This leaf carries a prosthetic foot's toe load of 1,500 N at every step, from a plastic sole spring up to the ankle housing; measure from the sole squarely below the middle of the housing's foot, y backward and z up. The housing's round foot, 44 mm across, stands at z 56 on a plane that falls 7° toward the heel, with four M6 bolts on a 17 mm radius at 45° to the foot's length, which also clamp a second leaf underneath. At the toe the leaf lies on the sole spring at z 6.5, in a pocket 54.2 mm wide with 11 mm corners that ends at y −156, held by M4 screws that come up through the sole spring and thread into the leaf at x ±13, y −146; the toes should give separately on uneven ground, water gets in, and 1,500 are needed a year.

Bending grows from toe to housing, so the thickness should too. The leaf starts from 7.94 mm plate and is milled to a taper that ends at 2.4 mm, which lets the toe flex and saves weight.

- At the front bolt holes the moment is 1,500 N × 134 mm. On 34.8 mm of remaining width that gives 550 MPa.
- The stress is highest in the first bend, 97 mm from the screws: there the leaf is 48 mm wide and 5.6 mm thick, which gives about 580 MPa.
- A 6.5 mm split frees the two toes. At its end, 56 mm from the screws, the stress is about 440 MPa, because the taper stays fuller there.

These are fatigue loads, so the steel is 42CrMo4, spring tempered and coated, and its life is still to be tested.

From the flat under the housing the leaf bends down to a 31° slope and then level onto the sole spring, both rolled to a 64 mm inside radius. It widens from 48 to 54 mm toward the toe. The tail is rounded to follow the housing. It is cut by laser, rolled, milled from both edges, drilled, tapped M4 for the toe screws and tempered.

CAD program (CadQuery, mm):

```python
"""Forefoot spring."""

import math
import cadquery as cq

HOUSING_FOOT_D = 44
HOUSING_END = -108
BOLT_R = 17
HEEL_PITCH = 7  # the sole slopes to suit the shoe's heel
ANKLE_HEIGHT = 164
SHELL_WALL = 2.5
BASE_T = 4
TOE_END = -156
SPLIT_W = 6.5
TOE_SCREWS = [(-13, -146), (13, -146)]
FORE_T = 7.94
TOE_T = 2.4
LEAF_W = 48
TOE_W = 54
LEAF_START, LEAF_FLAT, LEAF_R, LEAF_SLOPE, TOE_R, LAP = 22, 39, 64, 31, 64, 22
TAIL_R = HOUSING_FOOT_D / 2  # the forefoot leaf's tail follows the housing
TAPER = [(0, FORE_T), (11, 6.3), (28, 5.5), (57, 5.1), (77, 3.8), (100, TOE_T)]  # per cent of the forefoot leaf's free length, and its thickness: fuller at the bolts and at the split's end
FLARE = 22
LEAF_END_R = 11


def sin(degrees):
    return math.sin(math.radians(degrees))


def cos(degrees):
    return math.cos(math.radians(degrees))


LEAF_Z, BASE_TOP = ANKLE_HEIGHT + HOUSING_END, SHELL_WALL + BASE_T
MOUNT = cq.Plane(origin=(0, 0, LEAF_Z), xDir=(1, 0, 0), normal=(0, sin(HEEL_PITCH), cos(HEEL_PITCH)))  # where the housing stands on the leaves
FOOT_BOLTS = [(BOLT_R * cos(a), BOLT_R * sin(a)) for a in range(45, 360, 90)]


def even(rows, count):
    """Rows at even steps, on curves that pass through the given ones and never overshoot them."""
    steps = [math.hypot(b[0] - a[0], max(abs(v - u) for u, v in zip(a[1:4], b[1:4]))) for a, b in zip(rows, rows[1:])]
    rates = [[(v - u) / h for u, v in zip(a, b)] for a, b, h in zip(rows, rows[1:], steps)]
    slopes = [rates[0], *([2 * p * q / (p + q) if p * q > 0 else 0 for p, q in zip(a, b)] for a, b in zip(rates, rates[1:])), rates[-1]]
    out = []
    for i in range(count):
        s, k = i * sum(steps) / (count - 1), 0
        while k < len(steps) - 1 and s > steps[k]:
            s, k = s - steps[k], k + 1
        t, h = s / steps[k], steps[k]
        out.append([(1 + 2 * t) * (1 - t) ** 2 * a + t * (1 - t) ** 2 * h * p + t * t * (3 - 2 * t) * b + t * t * (t - 1) * h * q
                    for a, b, p, q in zip(rows[k], rows[k + 1], slopes[k], slopes[k + 1])])
    return out


def walk(start, heading, runs):
    """Places and headings along a leaf's middle line, after each straight and each bend of runs (straight, turn, middle radius)."""
    path = [(cq.Vector(start), heading)]
    for straight, turn, radius in runs:
        here = path[-1][0] + cq.Vector(cos(heading), sin(heading)) * straight
        path.append((here, heading))
        if turn:
            chord = 2 * radius * sin(abs(turn) / 2)
            there = here + cq.Vector(cos(heading + turn / 2), sin(heading + turn / 2)) * chord
            heading += turn
            path.append((there, heading))
    return path


def landed(start, heading, first, second, thickness, end):
    """A leaf that comes down by two bends to lie on the base spring, and runs on to y = end."""
    slope = abs(second[0])
    drop = walk(start, heading, [first, (0, *second)])[-1][0].y - BASE_TOP - thickness / 2
    runs = [first, (drop / sin(slope), *second)]
    return start, heading, [*runs, (abs(end - walk(start, heading, runs)[-1][0].x), 0, 0)]


def leaf_root(depth):
    return MOUNT.toWorldCoords((0, LEAF_START, -depth)).toTuple()[1:], 180 - HEEL_PITCH


FORE_LEAF = landed(*leaf_root(FORE_T / 2), (LEAF_FLAT, LEAF_SLOPE + HEEL_PITCH, LEAF_R + FORE_T / 2), (-LEAF_SLOPE, TOE_R + FORE_T / 2), FORE_T, TOE_END)
FLARE_PLANE = cq.Plane(
    origin=(0, *walk(*FORE_LEAF)[2][0].toTuple()[:2]),
    xDir=(1, 0, 0),
    normal=(0, sin(LEAF_SLOPE), -cos(LEAF_SLOPE)),
)  # where the forefoot leaf's straight begins


def leaf_face(leaf, beside):
    """The lines and arcs that run so far beside a leaf's middle line."""
    path = [(place + cq.Vector(-sin(way), cos(way)) * beside, way) for place, way in walk(*leaf)]
    return [
        cq.Edge.makeLine(a, b) if way == onward else cq.Edge.makeTangentArc(a, cq.Vector(cos(way), sin(way)), b)
        for (a, way), (b, onward) in zip(path, path[1:])
    ]


def over(place, along, thickness):
    """The point (y, z) so far above a place on the leaf's underside."""
    return place.x + along.y * thickness, place.y - along.x * thickness


# The forefoot leaf's underside, and its top: the flat under the housing, the milled taper, and the toe
root, *bends, toe = leaf_face(FORE_LEAF, FORE_T / 2)
free = cq.Wire.assembleEdges(bends)
under = [edge.startPoint().toTuple()[:2] for edge in (root, *bends, toe)] + [toe.endPoint().toTuple()[:2]]
taper = [over(free.positionAt(part / 100), free.tangentAt(part / 100), thickness) for part, thickness in even(TAPER, 16)]

leaf = (
    cq.Workplane("YZ")
    .moveTo(*under[0])
    .lineTo(*under[1])
    .tangentArcPoint(under[2], relative=False)
    .lineTo(*under[3])
    .tangentArcPoint(under[4], relative=False)
    .lineTo(*under[5])
    .lineTo(*over(toe.endPoint(), toe.tangentAt(1), TOE_T))
    .lineTo(*taper[-1])
    .spline(taper[-2::-1], includeCurrent=True)
    .lineTo(*over(root.startPoint(), root.tangentAt(0), FORE_T))
    .close()
    .extrude(TOE_W, both=True)
)

flare = [(LEAF_W / 2, -200), (LEAF_W / 2, LAP), (TOE_W / 2, LAP + FLARE), (TOE_W / 2, 200)]
plan = (
    cq.Workplane(FLARE_PLANE)
    .polyline([*flare, *[(-x, y) for x, y in flare[::-1]]])
    .close()
    .extrude(100, both=True)
)
leaf = leaf.intersect(plan)

# Toe corners, then tail corners
leaf = leaf.edges("|Z").fillet(LEAF_END_R)
leaf = leaf.edges(cq.selectors.ParallelDirSelector(MOUNT.zDir)).fillet(TAIL_R)

split = (
    cq.Workplane(FLARE_PLANE)
    .center(0, 100)
    .slot2D(2 * (100 - (LAP + FLARE - SPLIT_W)) + SPLIT_W, SPLIT_W, 90)
    .extrude(100, both=True)
)
leaf = leaf.cut(split)

leaf = leaf.copyWorkplane(cq.Workplane(MOUNT)).pushPoints(FOOT_BOLTS).hole(6.6)
leaf = (
    leaf.copyWorkplane(cq.Workplane("XY", origin=(0, 0, LEAF_Z)))
    .pushPoints(TOE_SCREWS)
    .hole(4)  # tapped M4
)

result = leaf
```
